This ring sits still in a motor housing and carries 13 rollers on its inside. Take the middle of its width as datum.

- Housing: 110 mm H7 bore, R2 fillet, shoulder bore 99 mm. Overall width is 27 mm.
- Rollers: 16 mm diameter, 17 mm long, on an 81 mm pitch circle. Their flanks end 7.65 mm from the datum; beyond that, rounded corners reach 0.85 mm.
- A separator 90.5 mm across turns inside the ring and can sag 0.28 mm. It must not touch.

The ring must guide the rollers endwise in both directions with 0.02 to 0.06 mm of play. It must also keep them when the shaft is out and they sink up to 0.55 mm. The worst load is 100 kN radial, 38.5 kN on one roller. It runs in oil at up to 130 °C. Our tools can't cut behind a shoulder. We need 20,000 a year.

A roller load of 38.5 kN on a line contact needs a hard raceway, so the ring is 100Cr6, turned from annealed tube, hardened and ground.

The raceway is 81 + 16 = 97 mm. Two integral flanges stand 17.03 mm apart at the root, which gives at least 0.03 mm of end play. Their faces lean open 0.5 degrees to draw oil under the roller ends. A flange bore of 91.5 mm leaves 0.5 mm around the separator, or 0.22 mm when it sags. The flanges are 2.75 mm high, far more than the rollers can sink.

Each root has an R0.5 relief, 0.1 mm deep. It starts 7.715 mm from the middle, past the loaded flank, and goes outward only, since nothing can cut behind the flange. The outer corners reach 2.1 mm and clear the R2 fillet.

CAD program (FreeCAD, mm):

```python
"""Outer ring. Raceway between two flanges; origin in the bearing's middle."""

from math import radians, sqrt, tan
import FreeCAD as App
import Part
from FreeCAD import Vector

OUTSIDE = 110  # ISO 15, for an H7 to K7 housing
WIDTH = 27  # ISO 15
PITCH_D = 81
ROLLER_D = 16
ROLLER_L = 17
END_PLAY = 0.03  # at the root of the flanges
OUTER_RACE_D = PITCH_D + ROLLER_D
CHANNEL_W = ROLLER_L + END_PLAY
OUTER_CORNER, OUTER_CORNER_R = 2.1, 8  # reach (ISO 582: 2 at least) and radius of the crowned chamfer
FLANGE_D = 91.5
FLANGE_CHAMFER = 1.1
FLANGE_LEAN = 0.5  # degrees; the guide faces open to draw oil under the roller ends
RELIEF_R, RELIEF_DEPTH = 0.5, 0.1  # round root of each flange, wholly under the rollers' corners


def channel_points():
    """Half of the outer ring's channel as (radius, z): end of the raceway, foot and tip of the flange's guide face."""
    race, flange, end, rise = OUTER_RACE_D / 2, FLANGE_D / 2, CHANNEL_W / 2, RELIEF_R - RELIEF_DEPTH
    return ((race, end - RELIEF_R - sqrt(RELIEF_R**2 - rise**2)), (race - rise, end),
            (flange, end + (race - rise - flange) * tan(radians(FLANGE_LEAN))))


def radius_arc(start, end, radius):
    """Short arc in the XZ plane, bulging to the left of its chord, or to the right if the radius is negative."""
    chord = end - start
    sag = abs(radius) - sqrt(radius**2 - (chord.Length / 2)**2)
    if radius < 0:
        sag = -sag
    left = Vector(-chord.z, 0, chord.x).normalize()
    return Part.Arc(start, (start + end) * 0.5 + left * sag, end).toShape()


outside, flange, face = OUTSIDE / 2, FLANGE_D / 2, WIDTH / 2
race_end, foot, tip = channel_points()
points = [Vector(r, 0, z) for r, z in (
    (outside - OUTER_CORNER, face),
    (outside, face - OUTER_CORNER),
    (outside, 0),
    (OUTER_RACE_D / 2, 0),
    race_end,
    foot,
    tip,
    (flange, face - FLANGE_CHAMFER),
    (flange + FLANGE_CHAMFER, face),
)]
profile = Part.Wire(
    [radius_arc(points[0], points[1], OUTER_CORNER_R)]
    + Part.makePolygon(points[1:5]).Edges
    + [radius_arc(points[4], points[5], -RELIEF_R)]
    + Part.makePolygon(points[5:] + points[:1]).Edges
)
half = Part.Face(profile).revolve(Vector(0, 0, 0), Vector(0, 0, 1), 360)
result = half.fuse(half.mirror(Vector(0, 0, 0), Vector(0, 0, 1)))
Part.show(result)
```
